- **Task:** hold a wafer pod of up to 9 kg down on its load port. The bolt enters a slot in the pod's base, turns by 90° and pulls down.
- **Pod:** its slot takes a T-head of 20 x 8 mm. The faces to catch lie between 8 and 12 mm above the seat.
- **Drive:** a swing clamp air cylinder with 4 mm of pull. Its rod is 8 mm thick, has an M5 thread in its end and, when up, ends 1 mm below the seat.
- **Passage:** a 10 mm hole in the seat's plate, on the rod's axis. Rod and bolt move in it.
- **Force:** bore 16 mm, rod 8 mm, 6 bar: π/4 x (16² - 8²) x 0.6 = 90 N. A tilted pod may hang on one arm of the head.
- **Conditions:** indoors, 20 to 30 °C, in a cleanroom.
- **Make:** 80 a year.

The pod fixes the head's outline and the cylinder fixes the thread. The stem between them sets where the head catches.

- **Process and material:** 303 stainless, which cuts freely. The bolt is turned and threaded from bar, its head is milled, and it is blackened.
- **Stem 8 x 13:** it continues the 8 mm rod and passes the plate's hole with 1 to spare all round. It puts the head's underside 12 above the seat, and the 4 mm pull brings that down to 8.
- **Head 20 x 8 x 5:** each arm reaches 6 past the stem.
- **Thread M5 x 7:** an undercut of 3.8 behind it lets the stem's shoulder seat squarely on the rod.
- **Head's angle:** the head is milled to fit its own rod. With the cylinder on its plate and the rod up, the turned blank is screwed home by hand, the slot's line is scribed across it, and the 20 x 8 is milled to that line. A head milled at any other angle could stand up to 90° off the pod's slot when screwed home, and not enter it. Bolt and cylinder stay a pair.
- **Thread's hold:** the bolt turns to and fro with every pod, which would work a dry thread loose. So the blackened bolt goes back with thread-locking compound, by hand and to the slot's line. The compound sets before the load port gets its ABS covers, which it would crack while wet.
- **Strength:** the undercut is the weakest place. With all 90 N on one arm, 7 off the axis, it sees 90 x 7 / 5.4 = 117 MPa of bending and 8 MPa of pull, about half of what 303 bears before it yields.

CAD program (CadQuery, mm):

```python
"""Clamp bolt. z = 0 is the shoulder that seats on the rod's end, 1 below the pod's seat when the rod is up."""

import cadquery as cq

CLAMP_STUD = (5, 7)
CLAMP_HEAD = (20, 8, 13, 18, 3)
THREADS = {5: 0.8}  # pitch by diameter


def relief(d):
    """Diameter and width of the undercut behind a thread."""
    return round(d - 1.5 * THREADS[d], 1), 2 * THREADS[d]


def stud(d, length):
    """The profile of a threaded end under z = 0, with its chamfer and undercut."""
    root, width = relief(d)
    return [(0, -length), (root / 2, -length), (d / 2, (d - root) / 2 - length), (d / 2, -width), (root / 2, -width), (root / 2, 0)]


# T-bolt that turns in the pod's base and draws it down
# The head is milled to a line scribed with the blank on its own rod, so its angle to the thread's start differs from bolt to bolt
w, h, z0, z1, r = CLAMP_HEAD
head = cq.Workplane("XY", origin=(0, 0, z0)).rect(w, h).extrude(z1 - z0).edges("|Z").fillet(r)

result = (
    cq.Workplane("XZ")
    .polyline([*stud(*CLAMP_STUD), (4, 0), (4, z0), (0, z0)])
    .close()
    .revolve(360, (0, 0), (0, 1))
    .union(head)
)
```
